- Carries the left wheel drive of a serving robot and lets it follow the floor. 300 a year.
- Datum: the wheel axle at the arm's outer face.
- Gearbox inside, bearing housing outside: the gearbox's 50 mm pilot runs through; four shared M5 screws on a 70 mm circle, at 45°.
- Pivot boss, 25 mm diameter and 56 long: axis 114 ahead and 41 below, its middle 26 inboard.
- Pivot fork, which holds the boss: its web lies under the chassis plate from 86 to 142 ahead, underside 19 below; its outer cheek starts 4.3 outboard.
- Spring seat, 48 mm flange on a 10 mm pin: 36 inboard, bearing face 68 above.
- Swing: 5° up and down. A fixed screw head, 148 ahead, 6 inboard and 21 below, must end the droop.
- Chassis plate: underside 15 below, open from 80 ahead to 50 behind.
- Nothing lower than 65 below the axle.
- Loads: wheel 323 N upward, 32 outboard, and 165 N sideways at the floor; spring 279 N downward; drive torque 23 N m.
- Wet floors.

Drive, pivot and spring lie in different planes, and one bent plate can join them. I laser-cut it from 6 mm S355 and fold the top inward as a shelf for the spring. The upright narrows from 84 to 56 mm below the bend, so only the shelf's width is folded.

Ahead of the drive the plate drops into a neck 34 mm high, whose top is 9 mm under the chassis plate and 5 mm under the fork's web; the swing takes 2.4 mm of these 5. It runs on past the pivot as a nose, which meets the droop screw after 3 mm. At 34 mm from the pivot that is 5°.

Wheel and spring twist the neck with 323 × 32 + 279 × 36 = 20.4 N m, and the sideways load adds 165 × 44 = 7.3 N m. At 23 N m the tyre, of 85 mm radius, pulls with 270 N, 44 mm below the pivot. This presses the wheel down with 270 × 44 / 114 = 104 N more, and adds 104 × 32 = 3.3 N m. That makes about 85 MPa of shear in 34 × 6 mm. Beside the boss the sideways load bends the neck sideways with about 80 MPa, and the pull, 35 mm outboard of the neck's middle, with 46 MPa more. Together they come to about 200 MPa, which S355 takes.

The pilot's hole is 50.5 mm and the boss's 25.2 mm. The part is tumbled, and zinc plated once the boss is welded in.

The part in CadQuery (millimetres):

```python
"""Left swing arm."""

import math
import cadquery as cq

CLEAR = {3: 3.4, 4: 4.5, 5: 5.5, 6: 6.6, 8: 9}     # ISO 273 clearance holes
WHEEL_D = 170
AXLE_Z = WHEEL_D / 2
SWING_Y, SWING_T, SWING_BEND, SWING_WIDE, SWING_TOP = 193, 6, 10, 84, 134
SWING_NECK, NECK_END, NOSE_L = 34, -80, 38                             # the arm's neck runs under the bottom plate, and its nose meets the droop screw
PIVOT_X = -114
PIVOT_Z = 44
BOSS_D = 25
PILOT_D = 50
BOLT_CIRCLE = 70
SPRING_Y = SWING_Y - 36
SEAT_Z = 153
SEAT_D = 48
SEAT_PIN = 10


def span(size, middle=0):
    return middle - size / 2, middle + size / 2


def rounded(points):
    """A polygon of (x, y, corner radius) points."""
    corners = [p[:2] for p in points]
    shape = cq.Sketch().polygon(corners + corners[:1])
    for x, y, r in points:
        if r:
            shape = shape.reset().vertices(cq.selectors.NearestToPointSelector((x, y, 0))).fillet(r)
    return shape.reset()


def radial(angle):
    return math.cos(math.radians(angle)), math.sin(math.radians(angle))


FLANGE_HOLES = [(BOLT_CIRCLE / 2 * x, BOLT_CIRCLE / 2 * y) for x, y in map(radial, range(45, 360, 90))]


def make_right_swing_arm():
    """The origin is the axle, on its outer face."""
    half, seat = SWING_WIDE / 2, SEAT_Z - AXLE_Z
    pivot, shelf = (PIVOT_X, PIVOT_Z - AXLE_Z), SPRING_Y - SWING_Y
    shelf_end = shelf - SEAT_D / 2 - 2
    section = rounded([(0, -AXLE_Z, 0), (0, seat, SWING_BEND + SWING_T), (shelf_end, seat, 0),
                       (shelf_end, seat - SWING_T, 0), (-SWING_T, seat - SWING_T, SWING_BEND), (-SWING_T, -AXLE_Z, 0)])

    nose, top, (low, high) = PIVOT_X - NOSE_L, SWING_TOP - AXLE_Z, span(SWING_NECK, pivot[1])
    outline = (
        rounded([(NECK_END + 16, low, 30), (half, -half + 4, 12), (half, 32, 6), (28, top - 3, 3), (28, seat + 1, 0), (-28, seat + 1, 0), (-28, top - 3, 3),
                 (-half, 32, 6), (NECK_END, high, 10), (nose, high, 3), (nose, high - 14, 5), (PIVOT_X - 12, low, 15)])
        .push([(0, 0)]).circle((PILOT_D + 0.5) / 2, mode="s").reset()
        .push(FLANGE_HOLES).circle(CLEAR[5] / 2, mode="s").reset()
        .push([pivot]).circle((BOSS_D + 0.2) / 2, mode="s").reset()
    )

    pin_hole = cq.Workplane("XY", origin=(0, shelf, seat)).circle((SEAT_PIN + 0.2) / 2).extrude(-SWING_T)
    return (
        cq.Workplane("YZ").placeSketch(section).extrude(160, both=True)
        .intersect(cq.Workplane("XZ").placeSketch(outline).extrude(80, both=True))
        .cut(pin_hole)
    )


result = make_right_swing_arm().mirror("XZ")
```
